A pool cleaner steers a curved path by letting its rear axle skew by up to 4°. Taking the axle's middle as datum, a vertical 5.7 mm pivot pin stands 80 mm to the right, and there the body rests on the axle with up to 90 N. A second 5.7 mm pin, 80 mm to the left and 22.1 mm behind the straight axle's centreline, ends the swing. The axle passes through wall slots 16.8 mm high. The free wheels have 10.3 mm bores from 139 to 159 mm on each side, with a 2 mm thrust washer inboard, and are kept on by M5 x 10 screws with 1 mm washers. Tyre centres lie at 151 mm. Weight placed low steadies the cleaner in the chlorinated water. Yearly need: 50,000.

The stop pin settles the diameter. At 4° the axle's centreline moves 160 × tan 4° = 11.2 mm at that pin, which leaves 10.9 mm for half the pin and half the rod: a 16 mm rod. It also passes the 16.8 mm slots.

Solid 316 resists the chlorine and puts nearly half a kilogram low down, where a tube would give that away. Bright bar needs turning only at its ends. The 10 mm journals start at 136.8 mm, so each shoulder takes the thrust washer and leaves it 0.2 mm, and they end at 159.4 mm, so the screws don't clamp the wheels. Each end is tapped M5, 11 mm deep.

A 6 mm cross hole gives the pivot pin 0.3 mm of play. The bending is worst here: 90 × 71 × 231 / 302 = 4,900 N mm, or about 28 MPa across the drilled section, so the hole costs nothing that matters.

The part in OpenSCAD (millimetres):

```openscad
// Rear axle. Its middle is the origin; z runs along it to the right, y to the rear, and -x is up.

$fn = 96;
eps = 1;

HUB_IN = 139;  // the hub's bore
HUB_OUT = 159;
JOURNAL_D = 10;
AXLE_D = 16;
AXLE_SHOULDER = HUB_IN - 2.2;
AXLE_END = HUB_OUT + 0.4;
AXLE_TAP = 5;
AXLE_TAP_DEEP = 11;
AXLE_DRILL_DEEP = 14;
PIVOT_X = 80;  // the rear axle skews about a pin here
PIVOT_HOLE = 6;

// Sections are drawn as (radius, z).
module tapped_end() {
    tap = AXLE_END - AXLE_TAP_DEEP;
    drill = AXLE_END - AXLE_DRILL_DEEP;
    polygon([
        [0, AXLE_END + eps], [AXLE_TAP / 2, AXLE_END + eps],
        [AXLE_TAP / 2, tap], [2.1, tap],
        [2.1, drill], [0, drill - 1.26]
    ]);
}

module half_section() {
    difference() {
        polygon([
            [0, 0], [AXLE_D / 2, 0],
            [AXLE_D / 2, AXLE_SHOULDER - 0.3], [AXLE_D / 2 - 0.3, AXLE_SHOULDER],
            [JOURNAL_D / 2, AXLE_SHOULDER],
            [JOURNAL_D / 2, AXLE_END - 0.5], [JOURNAL_D / 2 - 0.5, AXLE_END],
            [0, AXLE_END]
        ]);
        tapped_end();
    }
}

module axle() {
    difference() {
        rotate_extrude() {
            half_section();
            mirror([0, 1]) half_section();
        }
        translate([0, 0, PIVOT_X])
            rotate([0, 90, 0])
                cylinder(d = PIVOT_HOLE, h = AXLE_D + 2 * eps, center = true);
    }
}

axle();
```
